A microscope is focused by a pinion that drives its slide up and down. This part, fixed to the slide, meshes with the pinion. Datum: the slide's parting face, and its mid-height.

- Pinion: stainless, module 0.5, 20 teeth, 20°, 10 wide, axis 14 from the face. Travel 25 either way.
- Seat: a groove 10.1 wide and 64 long, with a selected shim whose top is nominally 2 from the face. M2 threads 29 above and below the middle.
- Backlash 0.04, for a smooth feel without slack.
- Load: 2 N m on the knob at a stop, 400 N at the teeth.
- Room in front: 10 from the face, 12 wide.
- 60 a year.

The pitch line lies 14 − 5 = 9 mm from the face, so the tooth tips come to 9.5, inside the room. Brass C360 runs well against the stainless pinion and cuts cleanly at this small module. One tooth taking all 400 N sees about 400 / (10 × 0.5 × 0.48) = 167 MPa; hard-drawn bar yields near 300.

At a pitch of 1.571 mm I cut 35 gaps, which leave 34 whole teeth and reach 26.7 mm either way, more than the travel. Beyond them both ends are stepped down to the root. At full height, the pinion's tips would run into them at the end of travel.

The fixing screws sit in those ends. Their heads are sunk 4 mm below tip height, which puts them under the root and leaves 3.5 mm of brass to clamp. The body is milled from square bar, 10 × 7.5 × 64, before the teeth are cut.

The model, in CadQuery:

```python
"""Rack."""

import math
import cadquery as cq

SIDES = (1, -1)  # above the middle, then below
CLEARANCE = {2: 2.4, 2.5: 2.9, 3: 3.4, 4: 4.5, 5: 5.5, 6: 6.6}
COUNTERBORE = {2: 4.2, 2.5: 5, 3: 6, 4: 8, 5: 10}
FOCUS_H = 64
FOCUS_TRAVEL = 50
MODULE = 0.5
PINION_TEETH = 20
PINION_AT = 14
PINION_R, BACKLASH = MODULE * PINION_TEETH / 2, 0.04
TOOTH_PITCH = math.pi * MODULE
RACK_GAPS = 2 * math.ceil(FOCUS_TRAVEL / 2 / TOOTH_PITCH + 1) + 1  # a whole tooth beyond each end of the travel
RACK_LAND = RACK_GAPS // 2 * TOOTH_PITCH  # from the last gap on, both ends are cut down to the teeth's root and take the screws
RACK_W = 10
RACK_SEAT = 2
RACK_SINK = 4
RACK_BOLT_Z = 29

line, slope = PINION_AT - PINION_R, math.tan(math.radians(20))
gap = TOOTH_PITCH / 4 + BACKLASH / 2  # half a gap on the pitch line
root, tip, floor = gap - 1.25 * MODULE * slope, gap + MODULE * slope, line - 1.25 * MODULE

profile = [(RACK_SEAT, -FOCUS_H / 2), (floor, -FOCUS_H / 2)]
for i in range(RACK_GAPS - 1):
    z0 = i * TOOTH_PITCH - RACK_LAND
    z1 = z0 + TOOTH_PITCH
    profile += [(floor, z0 + root), (line + MODULE, z0 + tip), (line + MODULE, z1 - tip), (floor, z1 - root)]
profile += [(floor, FOCUS_H / 2), (RACK_SEAT, FOCUS_H / 2)]

rack = (
    cq.Workplane("YZ")
    .polyline(profile)
    .close()
    .extrude(RACK_W / 2, both=True)
    .copyWorkplane(cq.Workplane("ZX", origin=(0, line + MODULE, 0)))
    .pushPoints([(side * RACK_BOLT_Z, 0) for side in SIDES])
    .cboreHole(CLEARANCE[2], COUNTERBORE[2], RACK_SINK, line)
)

result = rack
```
